Datum: the front face of the bearing housing; distances aft, mm.

- Carries and turns an overhanging instrument deck on a pipe crawler, ±90 degrees.
- Bearings: 25 × 37 × 7, at 5 to 12 and 59 to 66, with a loose sleeve between their inner rings.
- Lip seal for a 28 shaft, from 0.5 to 4.5.
- Gear: 25 bore, from 66 to 80, with a 4 × 4 × 10 key at 72. Behind it an M25 × 1.5 lock nut, 9 thick, clamps the stack.
- Deck bulkhead: rear face at −8, 10 thick, with a 24 bore and six 4.5 holes on a 35 circle.
- A cable with a 14.5 plug must pass through the middle.
- Loads: 4 N m of torque; 12 N m of bending from the deck; 600 N lengthwise, up to 50 off the axis, if the deck snags.
- Three a year; wet at the front.

A plug 14.5 mm across has to pass, so the bore is 16 mm inside 25 mm journals. The worst bending is 12 + 600 × 0.05 = 42 N m. The section modulus is π(25⁴ − 16⁴)/(32 × 25) = 1,277 mm³, which gives 33 MPa. Stainless 303 carries that easily, turns well and does not rust under the seal.

The front end has a 44 mm flange, 6 mm thick, with six M4 threads, and a short spigot that centres the deck. Behind it a 28 mm land runs under the seal and ends in the shoulder for the first bearing.

The journal runs in one diameter to the gear, so both bearings slide on from the rear. A relief 22.6 mm across lets the thread start cleanly. Both journals and the thread are turned in one chucking, so they run true to each other.

The model, in OpenSCAD:

```openscad
// Roll shaft. Along z, hollow for the harness; the thread for the lock nut starts behind a relief.

$fn = 96;

eps = 0.01;
SLIP = 0.02;
LEAD_IN = 0.4;
B6805 = [25, 37, 7];
HOUSING_L = 66;
FRONT_BEARING_X = 5;
SEAL_D = 28;
HUB_X = [-8, -2];
HUB_D = 44;
HUB_PCD = 35;
SPIGOT_D = 24;
CABLE_BORE = 16;
GEAR_W = 8;
GEAR_HUB = 6;
GEAR_END = HOUSING_L + GEAR_HUB + GEAR_W;
ROLL_SHAFT_END = 92;
// DIN 6885 A 4 x 4 x 10
GEAR_KEY_W = 4;
GEAR_KEY_L = 10;
GEAR_KEY_DEPTH = 2.5;
GEAR_KEY_X = 72;
HUB_SCREWS = [for (k = [0:5]) HUB_PCD / 2 * [cos(k * 60), sin(k * 60)]];
HUB_SCREW_D = 4;

r = (B6805[0] - SLIP) / 2;
bore = CABLE_BORE / 2;
spigot = (SPIGOT_D - 2 * SLIP) / 2;
c = LEAD_IN;
z0 = HUB_X[0];
z1 = HUB_X[1];
end = ROLL_SHAFT_END;
thread = B6805[0] / 2;

// Revolves the corners [radius, z] about z.
module turned(profile) {
    rotate_extrude()
        polygon(profile);
}

module slot(length, width) {
    hull()
        for (y = [-1, 1])
            translate([0, y * (length - width) / 2])
                circle(d = width);
}

module hub_screws() {
    for (p = HUB_SCREWS)
        translate([p[0], p[1], z0 - eps])
            cylinder(d = HUB_SCREW_D, h = z1 - z0 + 2 * eps);
}

module gear_keyway() {
    translate([thread - GEAR_KEY_DEPTH, 0, GEAR_KEY_X])
        rotate([90, 0, 90])
            linear_extrude(GEAR_KEY_W)
                slot(GEAR_KEY_L, GEAR_KEY_W);
}

difference() {
    turned([
        [bore + 1, z0 - 3], [spigot - c, z0 - 3], [spigot, z0 - 3 + c], [spigot, z0],
        [HUB_D / 2, z0], [HUB_D / 2, z1], [SEAL_D / 2, z1],
        [SEAL_D / 2, FRONT_BEARING_X - c], [SEAL_D / 2 - c, FRONT_BEARING_X], [r, FRONT_BEARING_X],
        [r, GEAR_END - 2], [11.3, GEAR_END - 2], [11.3, GEAR_END + 1],
        [thread, GEAR_END + 1], [thread, end - 1], [thread - 1, end],
        [bore + 1, end], [bore, end - 1], [bore, z0 - 2]
    ]);
    hub_screws();
    gear_keyway();
}
```
